- The hinge end of a bent thigh rod on a leg-exercising machine. It swings slowly through about 90° on a fixed cross bar.
- Datum: the hinge centre. A polymer bush, 12 mm outside and 22 mm long, sits centred there on the bar's 10 mm journal.
- The rod is a 19 × 2 mm tube, cut square 19 mm from the centre. It leans outward, so the hinge axis is 14.3° off square to it.
- Each rod has a 4 mm pin hole 12 mm from its end, 99° round from the outward side. The two rods are opposite hands.
- On one machine side an angle sensor is driven by two 2 mm pins, 8.5 mm either side of the hinge axis. They reach inward to 4 mm from the centre.
- Load: 250 N across the rod when the drive stalls.
- 2,000 a year; one part for both hands is wanted.

The odd angle between rod and hinge decides the shape. A 24 mm ball looks the same from every side, so I turn the whole part on one axis and then ream the 12 mm bush bore 14.3° off square. The ball leaves 6 mm of metal round the bore at its middle, and the bush stands slightly proud at both ends, so it takes the rubbing.

A 14 mm neck leads to a 19 mm shoulder that meets the tube's end flush. Beyond it, a 14.8 mm spigot, 24 mm long, enters the tube's 15 mm bore; adhesive fills the play and a spring pin sets the angle. At the shoulder 250 N gives about 4.3 N m, or 16 MPa in the neck, easy for 6061-T6.

Two 4 mm pin holes, one for each hand, let one part fit both rods. Every eye also gets the two 2.05 mm sensor holes.

CAD program (CadQuery, mm):

```python
"""Hip eye."""

from math import acos, cos, degrees, radians, sin
import cadquery as cq

SIDES = (-1, 1)
Y = cq.Vector(0, 1, 0)
Z = cq.Vector(0, 0, 1)
LEAD_IN, GLUE_GAP = 0.5, 0.2
PIVOT = cq.Vector(440, 0, 93)
HIP = cq.Vector(-111, 0, 25)
ARM_LENGTH, ARM_ANGLE = 180, 86
CALF_LENGTH = 305
CALF_ANGLE = -1
THIGH_ANGLE = 28
FRAME_Y = 125  # plane of each side frame
DRIVER_R = 8.5
DRIVER_D = 2
DRIVER_L = 7.5
INNER_D = 19
INNER_WALL = 2
SLIP = 0.1
THIGH_BEND = 281
EYE_Y, EYE_D, EYE_NECK, EYE_SHOULDER, EYE_SPIGOT, EYE_BORE, EYE_W = 94, 24, 14, 19, 24, 12, 22


def way(angle):
    """The direction that rises by angle from +X."""
    return cq.Vector(cos(radians(angle)), 0, sin(radians(angle)))


ANKLE = PIVOT + way(ARM_ANGLE) * ARM_LENGTH
KNEE = ANKLE - way(CALF_ANGLE) * CALF_LENGTH


def thigh_leg(side):
    """From the hip eye's centre up to the corner of the bent thigh rod."""
    return KNEE - way(THIGH_ANGLE) * THIGH_BEND + Y * (side * FRAME_Y) - (HIP + Y * (side * EYE_Y))


EYE_LEAN = 90 - degrees(acos(thigh_leg(1).normalized().y))


def bore(at, along, d, depth):
    return cq.Workplane(cq.Plane(origin=at, normal=along)).circle(d / 2).extrude(depth)


def barrel(d, z0, z1):
    return cq.Workplane("XY", origin=(0, 0, z0)).circle(d / 2).extrude(z1 - z0)


EYE_AXIS = way(EYE_LEAN)
EYE_SPIGOT_D = INNER_D - 2 * INNER_WALL - GLUE_GAP
EYE_PIN_Z = EYE_SHOULDER + EYE_SPIGOT / 2


def eye_place(side):
    leg = thigh_leg(side).normalized()
    out = Y * side
    return cq.Plane(origin=HIP + out * EYE_Y, xDir=out - leg * leg.dot(out), normal=leg)


def eye_pin_way(side):
    """Outward along the pin that clocks the eye in the thigh rod: on the inside of the bend."""
    leg, axis = thigh_leg(side).normalized(), way(THIGH_ANGLE)
    return (axis - leg * axis.dot(leg)).normalized()


eye_bore = (
    cq.Workplane(cq.Plane(origin=(0, 0, 0), xDir=Y, normal=EYE_AXIS))
    .circle(EYE_BORE / 2)
    .extrude(EYE_D, both=True)
)

eye = (
    cq.Workplane("XY")
    .sphere(EYE_D / 2)
    .union(barrel(EYE_NECK, 0, EYE_SHOULDER))
    .union(barrel(INNER_D, EYE_SHOULDER - 2, EYE_SHOULDER))
    .union(barrel(EYE_SPIGOT_D, EYE_SHOULDER, EYE_SHOULDER + EYE_SPIGOT))
    .faces(">Z")
    .edges()
    .chamfer(LEAD_IN)
    .cut(eye_bore)
)

# One pin bore for the near rod and one for the far.
for side in SIDES:
    place = eye_place(side)
    out = place.toLocalCoords(place.origin + eye_pin_way(side))
    eye = eye.cut(bore(out * (EYE_SPIGOT_D / 2) + Z * EYE_PIN_Z, out * -1, 4, 4.5))

for side in SIDES:
    mouth = Y * (side * DRIVER_R) + EYE_AXIS * (EYE_W / 2 - 1)
    eye = eye.cut(bore(mouth, EYE_AXIS * -1, DRIVER_D + SLIP / 2, DRIVER_L - 0.5))

result = eye
```
